The deck ties a flapping drive together above its crank; we need 20 a year. Datum: middle of its underside, Z up, wings toward ±Y, mm.

- Below: two columns with tenons 2.4 wide, from Y ±4.65 outward, and two braces reaching X ±6.9.
- A fixed 1.2 guide rod runs along X at Z 1.6. On it slides a carriage with a block 3.2 wide and a sleeve 1.9 × 7.6, travelling ±2.5. The deck keeps it upright. Its upper bar, 8 × 2.8, must pass up through the deck. Its yoke, 4.2 along X and 6.6 along Y, stays below, with its top at Z -0.2.
- Two 1 mm pivot pins stand at Y ±3.5, their ends at Z 0.5. Washers sit at Z 2.6.
- A hoop with 15.9 between its legs is clamped over the ends by the rod's nuts.
- At each end of the stroke the wings lie 12.5° off X, in planes through the pins. Their film begins 4.3 from the pins and hangs down past the deck.

Reversals put 18 N along X, by turns each way, 80 times a second.

Everything that must stay in line meets here, so the deck is one print in tough resin, and a single jig reams the seats for rod and pins.

The plate is 1.6 mm thick. A window of 10.4 × 3.5 mm lets the bar through, and clears the 3.2 mm block by 0.15 mm a side. The plate's underside keeps the carriage upright: the yoke's edges, 0.2 mm below it, touch at 3.4° of roll, before the block would meet the window's flanks at 5.1°. The outline sweeps in from the columns to a half-width of 3 mm at X 4.4, out of the wings' way.

A round boss of 3.2 mm at each end holds the rod and ends flush with the underside, so it prints flat. The sleeve's channel runs 13.4 mm, which gives it 0.4 mm to spare at each end of travel and leaves 1.25 mm of seat in each boss.

The plate alone is too thin to hold the pivot pins well. A 1 mm boss round each makes the seat 2.1 mm deep and carries the washer; a 0.5 mm vent lets air and surplus glue out.

The model, in CadQuery:

```python
"""Deck. A slim plate with a window for the slider. Origin in the middle of the underside."""

import cadquery as cq

PIVOT_D = 1  # pivot pins and crank pin
RUN = 0.03
PIVOT_HOLE = PIVOT_D + RUN
GLUE_GAP = 0.15  # a side, between printed faces
LEAD_IN = 0.3
COLUMN_W = 4.6
BULGE_D = 10.7
TENON_W = 2.4
TENON_Y = 4.65
BRACE_OUT = 6.9
BRACE_IN = 5.2
THROW = 2.5
DECK_Z, DECK_T, DECK_L, DECK_EDGE = 30.6, 1.6, 15.9, 0.3
DECK_WAIST, DECK_END_W, GUIDE_BOSS_D = (4.4, 3), 3.4, 3.2
GUIDE_SEAT = 1.21
SIDE_ROOM, END_ROOM = 0.15, 0.4  # round the slider
PIVOT_Y = 3.5
PIVOT_Z = 31.1
PIVOT_BOSS_D = 2.7
PIVOT_BOSS_H = 1
VENT_D = 0.5
DECK_TOP = DECK_Z + DECK_T
GUIDE_Z = DECK_TOP
GUIDE_SLEEVE_D = 1.9
GUIDE_SLEEVE_L = 7.6
BLOCK_W = 3.2
CHANNEL_L = GUIDE_SLEEVE_L + 2 * (THROW + END_ROOM)


def deck_outline():
    """From each column the deck sweeps in to the width of the braces, and keeps 1 mm from the wings at both ends of the stroke."""
    x, y = COLUMN_W / 2, (BULGE_D**2 - COLUMN_W**2) ** 0.5 / 2
    waist_x, waist_y = DECK_WAIST
    end_x, end_y = BRACE_OUT, DECK_END_W / 2
    return (
        cq.Workplane("XY")
        .moveTo(-end_x, end_y)
        .threePointArc((-waist_x, waist_y), (-x, y))
        .threePointArc((0, BULGE_D / 2), (x, y))
        .threePointArc((waist_x, waist_y), (end_x, end_y))
        .lineTo(end_x, -end_y)
        .threePointArc((waist_x, -waist_y), (x, -y))
        .threePointArc((0, -BULGE_D / 2), (-x, -y))
        .threePointArc((-waist_x, -waist_y), (-end_x, -end_y))
        .close()
    )


guide = cq.Workplane("YZ", origin=(0, 0, GUIDE_Z - DECK_Z))
deck = (
    deck_outline()
    .extrude(DECK_T)
    .faces(">Z")
    .edges("%CIRCLE")
    .filter(lambda edge: abs(edge.Center().x) > COLUMN_W / 2)
    .fillet(DECK_EDGE)
)

# notches for the columns' tenons
deck = deck.cut(
    cq.Workplane("XY")
    .pushPoints([(0, TENON_Y - GLUE_GAP + 1), (0, -TENON_Y + GLUE_GAP - 1)])
    .rect(TENON_W + 2 * GLUE_GAP, 2)
    .extrude(DECK_T)
)

# a round boss at each end holds the guide rod
deck = deck.union(guide.circle(GUIDE_BOSS_D / 2).extrude(DECK_L / 2, both=True))

# the window clears the slider's block; the underside, over the yoke, keeps the slider upright
deck = deck.cut(
    cq.Workplane("XY").box(
        2 * BRACE_IN, BLOCK_W + 2 * SIDE_ROOM, DECK_T + GUIDE_BOSS_D, centered=(True, True, False)
    )
)

# the guide sleeve runs on into the bosses
deck = deck.cut(guide.circle(GUIDE_SLEEVE_D / 2 + SIDE_ROOM).extrude(CHANNEL_L / 2, both=True))
deck = deck.cut(guide.circle(GUIDE_SEAT / 2).extrude(DECK_L, both=True))

# a boss deepens each pivot pin's seat; the pin stops on its floor
pivots = [(0, side * PIVOT_Y) for side in (1, -1)]
deck = (
    deck.copyWorkplane(cq.Workplane("XY", origin=(0, 0, DECK_T + PIVOT_BOSS_H)))
    .pushPoints(pivots)
    .circle(PIVOT_BOSS_D / 2)
    .extrude(-PIVOT_BOSS_H)
    .pushPoints(pivots)
    .cskHole(PIVOT_HOLE, PIVOT_HOLE + LEAD_IN, 90, depth=DECK_TOP + PIVOT_BOSS_H - PIVOT_Z)
    .pushPoints(pivots)
    .hole(VENT_D)
)

result = deck
```
